- Front part of a two-part rain lid on an outdoor motor box, through which a fixed 120 mm tube rises. The lid must come off with the tube in place.
- Datum: the tube's axis and the box's top edge; y towards the front.
- Box: outer half-width 124 mm; the outside of its front cover is at y = 406.5.
- Screw heads on that cover begin about 40 mm below the top edge and must stay reachable.
- Sealing: 6 mm foam under the lid, squeezed to 4 mm on the box's edge.
- The rear part meets this one in the plane of the axis.
- A split collar closes round the tube, with four M4 screws from above on 150 mm, at 20°, 65°, 115° and 160°.
- Toggle latches pull down at both sides, at y = 95 and 362, on catches welded to the lid.
- IP66, 72 a year.

Since the tube can't be threaded out, the lid is split at the axis; this part stops 0.25 mm short of it. It is 2.5 mm DC01, laser cut, bent down on three sides, closed at the front corners by welding and painted.

The rims are 38 mm deep over all. With the foam squeezed to 4 mm they hang 31.5 mm below the box's edge, so along the sides, the front and round both front corners driven rain has to climb before it meets the seal. The cover's screw heads stay clear by about 8 mm. The outside half-width is 129 mm and the front is at 412 mm, which leaves 2.5 mm at the sides and 3 mm in front.

The rims stop short of each other at the front corners, so the bends don't collide. That alone would leave each corner open from top to bottom, 5.7 mm wide between the rims' ends, and a water jet would strike the foam there directly. The top would be open there too, by a notch 6.5 mm square. So a corner piece of mild steel, 2.5 mm thick and rounded to 6.5 mm outside, closes each over the full 38 mm and across the top. It is a quarter of a turned cap 13 mm in diameter, and the saw's cuts leave the gaps for the weld. Both are welded tight and ground flush with the outside before painting. Inside, they clear the corners of the box's front cover by 2.2 mm. The half hole for the tube is 123 mm in diameter, 1.5 mm clear, and the collar covers that gap. Four 5.4 mm holes take blind clinch nuts, which let no water through.

The model, in build123d:

```python
"""Case lid. The origin is on the tube's axis, at the underside of the sheet, 4 mm above the box's top edge; y runs to the front and z up."""

import math
from build123d import *

def sin(angle):
    return math.sin(math.radians(angle))


def cos(angle):
    return math.cos(math.radians(angle))


def on_circle(d, angles, centre=(0, 0)):
    return [(centre[0] + d / 2 * cos(a), centre[1] + d / 2 * sin(a)) for a in angles]


TUBE_D = 120
SHEET, BEND_R = 2.5, 2.5
CLINCH_HOLE = 5.4
LID_R, LID_FRONT, LID_RIM, LID_SPLIT, LID_RELIEF, LID_HOLE = 129, 412, 38, 0.25, 1.5, TUBE_D + 3
LID_CORNER_R = SHEET + BEND_R + LID_RELIEF  # outside radius of the corner pieces, which reach from one rim's end to the other's
COLLAR_SCREWS = on_circle(150, (20, 65, 115, 160))


def lid_rim(reach):
    """The section of the lid's top, from its middle to a rim that is bent down at that reach."""
    with BuildSketch() as section:
        with Locations((reach, SHEET)):
            Rectangle(reach, LID_RIM, align=Align.MAX)
        fillet(section.vertices().group_by(Axis.X)[-1].sort_by(Axis.Y)[-1], BEND_R + SHEET)
        with BuildSketch(mode=Mode.SUBTRACT) as room:
            with Locations((reach - SHEET, 0)):
                Rectangle(reach, LID_RIM, align=Align.MAX)
            fillet(room.vertices().group_by(Axis.X)[-1].sort_by(Axis.Y)[-1], BEND_R)
    return section.sketch


flat_x, flat_y = LID_R - SHEET - BEND_R, LID_FRONT - SHEET - BEND_R
with BuildPart() as lid:
    with BuildSketch(Plane.XZ):
        add(lid_rim(LID_R))
        mirror(about=Plane.YZ)
    extrude(amount=LID_RELIEF - flat_y)
    with BuildSketch(Plane.YZ):
        add(lid_rim(LID_FRONT))
    extrude(amount=flat_x - LID_RELIEF, both=True)
    for x, turn in ((flat_x - LID_RELIEF, 0), (LID_RELIEF - flat_x, 90)):  # the corner pieces, welded in and ground flush: the rim's section, taken round a quarter turn
        corner = Pos(x, flat_y - LID_RELIEF, 0)
        revolve(corner * Rot(0, 0, turn) * Rot(90, 0, 0) * lid_rim(LID_CORNER_R), Axis(corner.position, (0, 0, 1)), 90)
    split(bisect_by=Plane.XZ.offset(-LID_SPLIT), keep=Keep.BOTTOM)
    Hole(LID_HOLE / 2)
    with Locations(*COLLAR_SCREWS):
        Hole(CLINCH_HOLE / 2)

result = lid.part
```
